Each cell bay in a toy car or its remote has two of these, one at either end of the row of AAA cells. One touches a cell's plus pip; the other carries a coil spring, 5.5 mm outside and 4.3 mm inside, soldered on. I want a single part for both places.

Zero is the part's lower edge once fitted, at its middle. The cell's axis is 3.7 mm up and the bay's roof 9.1 mm. The slot narrows toward the roof, from 9.4 to 9.15 mm in width and from 0.68 to 0.43 mm in thickness. Lips at the slot stand 0.95 mm ahead of the part's face, and a pip may be only 0.8 mm long; a cell put in backwards must not touch. The roof is 1.4 mm thick, with a window 6.4 mm wide through which a 26 AWG lead is soldered.

It carries 1.7 A at most and 9 N from the spring. It must stay in its slot unaided. 800,000 a year.

Stamping from 0.4 mm steel strip suits 800,000 flat parts a year. The steel is DC01, which forms easily, and nickel plating keeps it bright and lets it take solder.

The plate is 9 x 9 mm. On each side a barb stands out by 0.22 mm and bites into the slot's wall, so the part is simply pushed in and stays.

A dimple on the cell's axis, 0.5 mm high, settles the contact. With the shortest pip it reaches 0.8 + 0.5 = 1.3 mm, more than the lips' 0.95 mm. A reversed cell's flat end stops on the lips, 0.45 mm short of the dimple. At 3.8 mm across its foot, the same dimple centres the spring's 4.3 mm inside, so one part serves both ends.

A tag, 3 mm wide and 3.6 mm long, passes the roof and stands about 2 mm clear of it. Its 0.9 mm hole holds the stripped lead during soldering.

The part in OpenSCAD (millimetres):

```openscad
// End contact, drawn lying flat: y is up once it is fitted, and the dimple points to -z, toward the cell.

$fn = 96;
eps = 0.01;

CELL_D = 10.3;
CELL_PITCH = 11;
CONTACT_T = 0.4;
CONTACT_W = 9;
CONTACT_H = 9;
CONTACT_TAG = [3, 3.6];
DIMPLE_D = 2.8;
DIMPLE_H = 0.5;
BAY_DEEP = 12.4;
CELL_Z = BAY_DEEP - 0.25 - CELL_D / 2;
CONTACT_Z = BAY_DEEP - CONTACT_H - 0.1;

TAG_HOLE_D = 0.9;
TAG_HOLE_Y = CONTACT_H + CONTACT_TAG[1] - 1.5;
cells = 1;

// A contact's corners [x, y, radius]: two barbs bite into its slot, and a single one has a solder tag.
function contact_outline(cells) =
    let (
        w = (CONTACT_W + (cells - 1) * CELL_PITCH) / 2,
        tag = CONTACT_TAG[0] / 2,
        h = CONTACT_H,
        side = [
            [w, 0, 0.5],
            [w, 2.4, 0.2],
            [w + 0.22, 2.8, 0.2],
            [w, 4.4, 0.2],
            [w, h, 0.8],
            if (cells == 1) each [[tag, h, 0.25], [tag, h + CONTACT_TAG[1], 0.8]]
        ]
    )
    [
        each side,
        for (i = [len(side) - 1 : -1 : 0]) [-side[i][0], side[i][1], side[i][2]]
    ];

// One on each cell's axis: it meets the plus pip, or centres the spring.
function dimples(cells) =
    [for (k = [0 : cells - 1]) [(k - (cells - 1) / 2) * CELL_PITCH, CELL_Z - CONTACT_Z]];

function xy(c) = [c[0], c[1]];
function unit(v) = v / norm(v);

// The arc of radius r that rounds corner p between its neighbours a and b.
function corner_arc(a, p, b, r) =
    let (
        u = unit(a - p),
        v = unit(b - p),
        half = acos(u * v) / 2,
        centre = p + unit(u + v) * r / sin(half),
        from = p + u * r / tan(half) - centre,
        start = atan2(from[1], from[0]),
        turn = sign(cross(v, u)) * (180 - 2 * half),
        steps = ceil($fn * abs(turn) / 360)
    )
    [for (i = [0 : steps]) centre + r * [cos(start + turn * i / steps), sin(start + turn * i / steps)]];

module rounded_polygon(corners) {
    n = len(corners);
    polygon([
        for (i = [0 : n - 1])
            each corner_arc(
                xy(corners[(i + n - 1) % n]),
                xy(corners[i]),
                xy(corners[(i + 1) % n]),
                corners[i][2]
            )
    ]);
}

module flat() {
    difference() {
        rounded_polygon(contact_outline(cells));
        if (cells == 1)
            translate([0, TAG_HOLE_Y])
                circle(d = TAG_HOLE_D);
    }
}

// 45 degree cones, widest at the given face and carried on past it by eps.
module dimple_cones(face) {
    for (p = dimples(cells))
        translate([p[0], p[1], face - DIMPLE_H])
            cylinder(
                h = DIMPLE_H + eps,
                r1 = DIMPLE_D / 2,
                r2 = DIMPLE_D / 2 + DIMPLE_H + eps
            );
}

difference() {
    union() {
        linear_extrude(CONTACT_T) flat();
        dimple_cones(0);
    }
    dimple_cones(CONTACT_T);
}
```
